Behind the cooking space of a robotic kitchen, one side is still open to the next bay between a frame post and the rear wall. Splashes from a dishwasher beside it must not get through.

- Depths count backward from the post's rear edge, heights from the deck's top.
- The post's flat side, 100 mm deep, is in line with the liner's back. M5 screws can enter it 13 mm ahead of its rear edge, at heights 340 and 1,000.
- The rear wall's face stands at depth 513. Its 30 mm side flange laps the liner on the wet side, and is screwed to it with M5 at depth 495, at the same heights.
- A hood closes the top at 1,090.
- No load but splashes and wiping.
- Put in from above, by one person.
- 100 a year, not seen by customers.

Nothing loads this wall, so it can be a plain flat sheet: 1.5 mm 304, 534 × 1,086 mm, about 7 kg. Folded edges would stiffen it, but they would get in the way when it is lowered from above, and the post and the rear wall's flange already hold both long sides.

It laps the post by 24 mm and ends 3 mm short of the rear wall. Top and bottom keep 2 mm to the hood and the deck, for a bead of sealant.

Two 5.5 mm holes take the screws into the post. At the rear the screws come from the wet side through the flange, and nobody can hold a nut behind the sheet. Two 6.4 mm holes therefore take clinch nuts, pressed in before the liner goes in. The whole outline is one laser cut.

Without these four holes the sheet couldn't be screwed on at all. The two 5.5 mm holes lie 11 mm from its front edge and the two 6.4 mm holes 15 mm from its rear edge, each pair at 338 and 998 mm above its lower edge.

The model, in OpenSCAD:

```openscad
// Side liner. x runs from its back toward the wet side, y backward from the kitchen's front, and z up from the floor.
// The post's rear edge lies at y = 1235, and the deck's top at z = 880.

$fn = 96;

depth = 1800;
skin = 1.5;
deck = 880;
portal_y = 1135;
portal_depth = 100;
hood = 1970;
screw_z = [deck + 340, deck + 1000];

module block(x0, x1, y0, y1, z0, z1) {
    translate([x0, y0, z0])
        cube([x1 - x0, y1 - y0, z1 - z0]);
}

// A pair of holes through the sheet, one at each screw height.
module screw_holes(d, y) {
    for (z = screw_z)
        translate([0, y, z])
            rotate([0, 90, 0])
                cylinder(d = d, h = 4 * skin, center = true);
}

difference() {
    block(0, skin, portal_y + portal_depth - 24, depth - 55, deck + 2, hood - 2);
    screw_holes(5.5, portal_y + portal_depth - 13);  // for the screws into the post
    screw_holes(6.4, depth - 70);  // for the clinch nuts behind the rear wall's flange
}
```
